Design the propeller that turns anticlockwise, seen from above, on a toy quadcopter; its neighbours turn on axes 160 mm away. It lifts 0.37 N at 4,800 rpm in hover and 0.6 N at most, on up to 8 mN m, and it will hit grass and walls. It sits on a sleeve whose upper end is z = 0. The sleeve is 4.26 mm across there and 4.46 mm at z = -11.5, with a flat 1.55 mm off the axis over its top 4 mm. Its end takes a 1.4 x 5 mm screw with a 2.7 mm head. A cap hides the screw: a 5 mm head, 0.75 mm thick at its rim, on a 3.2 mm stem 1.35 mm long with a ring 0.08 mm proud. A fingernail must get it out. A motor tower stands 13.95 mm from the axis, 11 mm across, its top at z = -7.2. Owners replace propellers, and production alone takes 200,000 a year.

Low hover power wants the largest disc that fits. At 136 mm it leaves 24 mm to the next one. Two blades in polypropylene, moulded in one piece with the hub, bend in a crash where a stiffer plastic would snap.

The blade is about 21 mm wide near the hub and narrows outward. Its chord is pitched about 25° there and about 15° near the tip. Thickness goes from 1.3 mm at the root to 0.75 mm. With 0.3 N a blade acting at 48 mm, the root sees about 4 MPa. The blades pass about 6 mm over the motor tower.

The hub's bore is 0.04 mm tighter than the sleeve, which centres it. The bore's flat takes the torque. The screw pulls a 1 mm web onto the sleeve's end and carries the lift. Above it, a 3.12 mm well with a shallow groove grips the cap, and two notches 1.8 mm wide admit a fingernail.

The part in build123d (millimetres):

```python
"""Anticlockwise propeller. The brief's z = 0, the sleeve's upper end, lies at z = 64 here."""

import math
from functools import cache
from build123d import *

WALL = 1.0
DRAFT = 1.0
GAP = 0.1  # between mouldings that lie side by side
POST_TOP = 50.7
POST_RECESS = 1
PROP_R, LEAD_V, TIP_V, TIP_R = 68, 6.6, -3, 4.4
BLADE_ROOT, BLADE_CORNER, BLADE_ROUND = [(5.5, LEAD_V), (3, -4.7), (11, -8.6)], (22.3, -14.6), 4
BLADE_Z, BLADE_RISE, HUB_RISE = 69.2, 0.009, 0.9  # mid-chord height at the root, its rise a mm, and the hump over the hub
BLADE_SLOPE, BLADE_WASHOUT, TWIST_R = 0.42, 0.0018, 8  # slope at the root, its fall a mm, and where it builds up
BLADE_T, ROOT_T = 0.75, 1.3
CAMBER = 0.012  # drop per square of the distance from the blade's axis
HUB_R, HUB_FOOT_R, HUB_FLARE, HUB_Z, HUB_TOP = 3.5, 3.25, 4.2, 52.5, 71.5
CAP_R = 2.5
CAP_T = 0.75
CAP_STEM = 3.2
CAP_PRESS = 0.08
CAP_RING = 0.08
CAP_RING_AT = 0.75
PRY_W, PRY_R, PRY_DEPTH = 1.8, 1.9, 0.5  # two notches let a nail under the cap's rim
BUSH_T = 0.6
END_PLAY = 0.2  # the turning parts' free play along their axis
PRESS = 0.04
BUSH_SEAT = POST_TOP - POST_RECESS
SLEEVE_R, SLEEVE_Z, SLEEVE_TOP, SLEEVE_TAPER = 2.25, BUSH_SEAT + BUSH_T + END_PLAY / 2, 64, 0.5  # the dark core of the hub
SLEEVE_FLAT, SLEEVE_FLAT_L = 1.55, 4
HUB_SEAT = SLEEVE_TOP + WALL  # the screw draws the hub's web onto the sleeve's end
SMALL = (1.4, 2.7, 1.16, 1.1, 1.6)


def tan(degrees):
    return math.tan(math.radians(degrees))


def outline(points, inset=0.0):
    """A polygon with each side moved inward by inset."""
    corners = [Vector(*p) for p in points]
    if sum(a.cross(b).Z for a, b in zip(corners, corners[1:] + corners[:1])) < 0:
        corners.reverse()
    moved = []
    for before, here, after in zip(corners[-1:] + corners, corners, corners[1:] + corners[:1]):
        a, b = (Vector(0, 0, 1).cross(way).normalized() for way in (here - before, after - here))
        moved.append(here + (a + b) * (inset / (1 + a.dot(b))))
    return Face(Wire.make_polygon(moved))


def prism(profile, z0, z1, angle=DRAFT):
    """The profile at z0, drawn up or down to z1; it narrows on the way by the draft angle."""
    way = math.copysign(1, z1 - z0)
    with BuildPart() as body:
        extrude(profile.moved(Pos(0, 0, z0)), abs(z1 - z0), dir=(0, 0, way))
        if angle:
            draft([f for f in body.faces() if abs(f.normal_at().Z) < 0.01], Plane((0, 0, z0), z_dir=(0, 0, way)), angle)
    return body.part.solid()


def peg(x, y, r, z0, z1, angle=DRAFT):
    """A round boss or core pin of radius r at its free end z1, rooted at z0."""
    root = r + abs(z1 - z0) * tan(angle)
    place = Plane((x, y, z0), x_dir=(1, 0, 0), z_dir=(0, 0, math.copysign(1, z1 - z0)))
    return Solid.make_cone(root, r, abs(z1 - z0), place) if angle else Solid.make_cylinder(r, abs(z1 - z0), place)


def rib(x0, x1, y0, y1, z0, z1, angle=0.5):
    """A rib or pad of the given sizes at its free end z1, rooted at z0."""
    return prism(outline([(x0, y0), (x1, y0), (x1, y1), (x0, y1)]), z1, z0, -angle)


def blade_row(x):
    """Height, slope and thickness of the blade at radius x."""
    near_hub = math.exp(-(x / (1.5 * TWIST_R)) ** 2)
    slope = math.tanh(x / TWIST_R) * (BLADE_SLOPE - BLADE_WASHOUT * abs(x))
    return BLADE_Z + BLADE_RISE * abs(x) + HUB_RISE * near_hub, slope, BLADE_T + (ROOT_T - BLADE_T) * math.exp(-(x / (2.5 * TWIST_R)) ** 2)


def blade_face(share, reach, span):
    """A skin of the twisted, cambered sheet of both blades, at a share of the thickness above its middle."""
    grid = []
    for k in range(-18, 19):
        z, slope, thick = blade_row(x := span * k / 18)
        grid.append([Vector(x, v, z + share * thick * math.hypot(1, slope) + slope * v - CAMBER * v * v) for v in (-reach, -reach / 2, 0, reach / 2, reach)])
    return Face.make_surface_from_array_of_points(grid, tol=0.005, max_deg=5)


@cache
def under_blade(share, reach=18, span=PROP_R + 4):
    """All that lies under that skin."""
    return Solid.extrude(blade_face(share, reach, span), (0, 0, -40))


def blade_plan():
    half = [*BLADE_ROOT[1:], BLADE_CORNER, (PROP_R, TIP_V), (PROP_R, LEAD_V), BLADE_ROOT[0]]
    with BuildSketch() as plan:
        add(outline(half + [(-x, -y) for x, y in half]))
        fillet(plan.vertices().filter_by(lambda v: abs(v.X) > PROP_R - 1), TIP_R)
        fillet(plan.vertices().filter_by(lambda v: abs(v.X) < BLADE_CORNER[0] + 1), BLADE_ROUND)
    return plan.sketch.face()


def sleeve_body(t=0.0, step=0.0):
    """The sleeve's slight cone, t under its size, with the flat that drives the propeller; the flat starts higher by step."""
    cone = peg(0, 0, SLEEVE_R - t - (SLEEVE_TOP - SLEEVE_Z) * tan(SLEEVE_TAPER), SLEEVE_Z, SLEEVE_TOP, SLEEVE_TAPER)
    return cone.cut(rib(SLEEVE_FLAT, 2 * SLEEVE_R, -2 * SLEEVE_R, 2 * SLEEVE_R, SLEEVE_TOP + 1, SLEEVE_TOP - SLEEVE_FLAT_L + step))


def cap_ring(spare=0.0):
    """Radius and height of the ring on the cap's stem, from below, or with some spare of its groove."""
    r = (CAP_STEM - (CAP_PRESS if spare else 0)) / 2
    return [(r, -CAP_RING_AT - 0.3 - spare), (CAP_STEM / 2 + CAP_RING + spare / 4, -CAP_RING_AT), (r, 0.25 + spare - CAP_RING_AT)]


@cache
def make_propeller_ccw():
    with BuildPart() as hub:
        with BuildSketch(Plane.XZ):
            with BuildLine():
                Polyline((HUB_FLARE, HUB_TOP - 2.6), (HUB_FLARE, HUB_TOP + 1), (0, HUB_TOP + 1), (0, HUB_Z), (HUB_FOOT_R, HUB_Z), (HUB_R, HUB_TOP - 5))
                RadiusArc((HUB_R, HUB_TOP - 5), (HUB_FLARE, HUB_TOP - 2.6), 4.5)
            make_face()
        revolve(axis=Axis.Z)
        add(under_blade(0), mode=Mode.INTERSECT)
    with BuildPart() as propeller:
        add(prism(blade_plan(), HUB_Z, HUB_TOP + 4, 0))
        add(under_blade(0.5), mode=Mode.INTERSECT)
        add(under_blade(-0.5, 19), mode=Mode.SUBTRACT)
        add(hub.part)
        add(peg(0, 0, HUB_R - 0.1, HUB_TOP - 2, HUB_TOP, 5))
        add(sleeve_body(PRESS / 2, 2 * GAP), mode=Mode.SUBTRACT)
        add([peg(0, 0, SLEEVE_R - 0.5, HUB_Z, HUB_Z + 0.75, 45), peg(0, 0, SMALL[4] / 2, HUB_Z, HUB_SEAT, 0), peg(0, 0, CAP_R + GAP, HUB_TOP + 2, HUB_TOP - CAP_T, 3)], mode=Mode.SUBTRACT)
        add([rib(-PRY_W / 2, PRY_W / 2, way * PRY_R, way * 2 * HUB_R, HUB_TOP + 1, HUB_TOP - CAP_T - PRY_DEPTH, 3) for way in (1, -1)], mode=Mode.SUBTRACT)
        well, floor = (CAP_STEM - CAP_PRESS) / 2, HUB_SEAT - HUB_TOP + CAP_T
        with BuildSketch(Plane((0, 0, HUB_TOP - CAP_T), x_dir=(1, 0, 0), z_dir=(0, -1, 0))):
            add(outline([(0, floor), (well, floor), *cap_ring(2 * GAP), (well, 0), (0, 0)]))
        revolve(axis=Axis.Z, mode=Mode.SUBTRACT)
    return propeller.part


result = make_propeller_ccw()
```
